This is the top section of a lamp's pole, and it carries the hub of a swinging arm. From its lower end as datum: a hollow coupler with a 13.9 mm plug, 13 mm long, and a 16 mm flange fits the foot; the hub, bored 16.1 mm, sits round it with its axis at 114 mm; a cap with a 13.9 mm plug closes the top, which should stand 150 to 200 mm above the hub. A sleeved cord, 6.4 mm thick, comes up inside and leaves forward along the hub's axis through a 10.1 mm nylon bushing that must grip hub and pole alike, while bending reaches 3.5 N m; the section is in view, brass-coloured, and 4,000 are made a year.

The neighbours ask for 16 mm outside and 14 mm inside, which is stock precision steel tube with a 1 mm wall. That leaves 0.05 mm a side at the plugs and at the hub, the right gap for silver braze. I saw it to 283 mm, so it stands 169 mm above the hub's axis.

The only other feature is a 10 mm hole through the front wall at 114 mm, which gives the bushing 0.1 mm of grip. It is drilled after brazing, through the hub, so the two holes cannot be out of line.

The hole leaves a section modulus of about 80 mm³. Even without help from the hub brazed round it, 3.5 N m gives about 44 MPa, which is low for E355. Polishing and brass plating follow the brazing.

The part in CadQuery (millimetres):

```python
"""Upper tube."""

import cadquery as cq

POLE_D, POLE_WALL = 16, 1
UPPER_L = 283
HUB_H = 114
HUB_WAY = 10


def tube(d, wall, length):
    return cq.Workplane("XY").circle(d / 2).circle(d / 2 - wall).extrude(length)


cross_hole = (
    cq.Workplane("XZ", origin=(0, 0, HUB_H))
    .circle(HUB_WAY / 2)
    .extrude(POLE_D)
)

pole = tube(POLE_D, POLE_WALL, UPPER_L).cut(cross_hole)

result = pole
```
